- The right outer wall of a drying oven's cabinet. It carries the control console and takes the pull of two door latches.
- Datum: y from the cabinet's front, z from the floor, depths inward from this wall's outer face.
- Below: the base's top at z 100; its edge lies 5 mm in.
- Above: the console at z 950, on three M5 screws 15 mm in, at y 55, 385 and 715.
- Front: a 2 mm panel with its face at y 1.2 and its edge 10 mm in.
- Rear: a removable cover at y 740.8, on four M4 screws 15 mm in, at z 150, 400, 650 and 900.
- Latch keepers: M5 screws at y 20.5, z 222, 324, 641 and 743, threaded into an 8 mm bar behind the wall. One keeper alone can be pulled forward with 236 N.
- Room: behind y 45, insulation 33 mm in.
- 300 ovens a year, one each.

This wall meets a neighbour on every edge, so it is a shallow tray: 1.2 mm DC01, laser cut and folded, with a 25 mm lip on all four sides. The lips stiffen the sheet, and each has a job.

- The bottom lip laps the base by 20 mm, for welding.
- The front lip laps the front panel by 15 mm and covers its cut edge.
- The top and rear lips hold pressed-in nuts for console and cover. The largest is 8.7 mm across and sits 15 mm in, which leaves 5.6 mm to the lip's edge. The lips still end 8 mm short of the insulation.

A thread in 1.2 mm sheet would have one and a half turns of M5. The keepers' screws therefore only pass through 5.5 mm holes, and the bar behind takes the latches' pull.

The wall is powder coated after the cabinet is welded.

CAD program (build123d, mm):

```python
"""Right side, drawn about the middle of its outer face, which stands at y 370.4 and z 525 in the cabinet. Here x runs to the cabinet's back, y down and z inward."""

from build123d import *

RIGHT = (1, 0, 0)
BACK = (0, 1, 0)
UP = (0, 0, 1)
BOTH = (-1, 1)
UNDER = (Align.CENTER, Align.CENTER, Align.MAX)
CUT = Mode.SUBTRACT


def facing(way, x, y, z, along=None):
    """A place at x, y, z whose own z points that way."""
    return Plane((x, y, z), x_dir=along or (BACK if way[0] else RIGHT), z_dir=way).location


def row(pitch, count):
    """So many places at this pitch, evenly about 0."""
    return [pitch * (k - (count - 1) / 2) for k in range(count)]


WIDTH = 860
DEPTH = 742
PLINTH_Z = 100
SEAM_Z = 950
SKIN, LIP, CORNER_GAP = 1.2, 25, 0.2
SIDE_X, SIDE_DEPTH = WIDTH / 2, DEPTH - SKIN
CABINET_H, CABINET_Z = SEAM_Z - PLINTH_Z, (SEAM_Z + PLINTH_Z) / 2
LIP_SCREW_X = SIDE_X - 15
COVER_SCREW_PITCH = 250
CLEAR = {3: 3.4, 4: 4.5, 5: 5.5, 6: 6.6, 8: 9}
CLINCH_HOLE = {4: 5.4, 5: 6.4}
LATCH_Y = -24
LATCH_ZS = (310, 729)
LATCH_T = 4
LATCH_DROP = 37
LATCH_SCREWS_APART = 102
LATCH_SCREW_X = -6
KEEPER_SCREW_X = 44.5
SHIM_T, SHIMS = 0.5, 2  # under each keeper; they don't shift its screws' holes in this wall
KEEPER_Z = SHIMS * SHIM_T
DECK_T = 1.5
DECK_SCREW_Y = 385
DECK_SCREW_PITCH = 330
DECK_Z = SEAM_Z + SKIN + DECK_T
SIDES_AT = [facing((-s, 0, 0), s * SIDE_X, SIDE_DEPTH / 2, CABINET_Z) for s in BOTH]
COVER_SCREWS = [facing(BACK, s * LIP_SCREW_X, DEPTH, CABINET_Z + z) for s in BOTH for z in row(COVER_SCREW_PITCH, 4)]
LATCHES = [facing(RIGHT, SIDE_X, LATCH_Y, z) for z in LATCH_ZS]
LATCH_HOLES, KEEPER_HOLES = ([Pos(x, s * LATCH_SCREWS_APART / 2 - LATCH_DROP, z + LATCH_T) for s in BOTH] for x, z in ((LATCH_SCREW_X, 0), (KEEPER_SCREW_X, KEEPER_Z)))
LATCH_SCREWS, KEEPER_SCREWS = ([at * hole for at in LATCHES for hole in group] for group in (LATCH_HOLES, KEEPER_HOLES))
DECK_SCREWS = [Pos(s * LIP_SCREW_X, DECK_SCREW_Y + y, DECK_Z) for s in BOTH for y in row(DECK_SCREW_PITCH, 3)]


def block(xs, ys, zs, mode=Mode.ADD):
    """A box between two values of x, of y and of z."""
    with Locations((sum(xs) / 2, sum(ys) / 2, sum(zs) / 2)):
        Box(*(abs(b - a) for a, b in (xs, ys, zs)), mode=mode)


def rod(d, z0, z1, mode=Mode.ADD, at=((0, 0),)):
    """Cylinders along z."""
    with Locations(*((x, y, (z0 + z1) / 2) for x, y in at)):
        Cylinder(d / 2, abs(z1 - z0), mode=mode)


def holes(screws, d, depth, piece_at=Location()):
    """A hole under the head of each screw, in the piece that stands at piece_at."""
    with Locations(*(piece_at.inverse() * at for at in screws)):
        Cylinder(d / 2, depth, align=UNDER, mode=CUT)


def spots(piece_at, *places):
    """Where these places fall on the flat of the piece that stands at piece_at."""
    return [tuple((piece_at.inverse() * at).position)[:2] for at in places]


def folded(points, t, plane, radius=None):
    """The section of a folded sheet: the metal lies left of the line through the points; the inside radius is t unless given."""
    radius, near = radius or t, [Vector(p) for p in points]
    lefts = [Vector(a.Y - b.Y, b.X - a.X).normalized() for a, b in zip(near, near[1:])]
    corners = list(zip([lefts[0], *lefts], [*lefts, lefts[-1]]))
    far = [p + (a + b) * (t / (1 + a.dot(b))) for p, (a, b) in zip(near, corners)]
    with BuildSketch(plane) as sketch:
        Polygon(*near, *far[::-1], align=None)
        for p, q, (a, b) in list(zip(near, far, corners))[1:-1]:
            inside, outside = (q, p) if a.cross(b).Z > 0 else (p, q)
            fillet(sketch.vertices().sort_by_distance(inside)[0], radius)
            fillet(sketch.vertices().sort_by_distance(outside)[0], radius + t)
    return sketch.sketch


def edge_plane(x, y, out):
    """The plane across a sheet's edge at x, y: its x points outward, its y up."""
    return Plane((x, y, 0), x_dir=out, z_dir=Vector(out).cross(Vector(UP)))


def flange(x, y, out, length, height, t):
    """Folds up a flange from the flat's edge at x, y; its outer face lies 2 t further out."""
    extrude(folded([(-t, 0), (2 * t, 0), (2 * t, height)], t, edge_plane(x, y, out)), length / 2, both=True)


def pan(length, width, t, ends, sides):
    """A sheet on z = 0 with flanges at -x and +x (ends) and at -y and +y (sides), 0 for none. The sides close the corners, but for a bend relief"""
    def span(size, flanges, less):
        return [s * (size / 2 - less * bool(height)) for s, height in zip(BOTH, flanges)]

    xs, ys = span(length, ends, 2 * t), span(width, sides, 2 * t)
    block(xs, ys, (0, t))
    for s, x, y, end, side in zip(BOTH, xs, ys, ends, sides):
        if end:
            flange(x, sum(ys) / 2, (s, 0, 0), ys[1] - ys[0], end, t)
            block((x + s * t, x + 2 * s * t), span(width, sides, t + CORNER_GAP), (2 * t, end))
        if side:
            flange(sum(xs) / 2, y, (0, s, 0), xs[1] - xs[0], side, t)
            block((-length / 2, length / 2), (y + s * t, y + 2 * s * t), (2 * t, side))


at = SIDES_AT[1]
screws = KEEPER_SCREWS
size = 5

with BuildPart() as part:
    pan(SIDE_DEPTH, CABINET_H, SKIN, (LIP, LIP), (LIP, LIP))
    rod(CLEAR[size], 0, SKIN, CUT, spots(at, *screws))
    holes(COVER_SCREWS, CLINCH_HOLE[4], 2 * SKIN, at)
    holes(DECK_SCREWS, CLINCH_HOLE[5], DECK_T + 2 * SKIN, at)

result = part.part
```
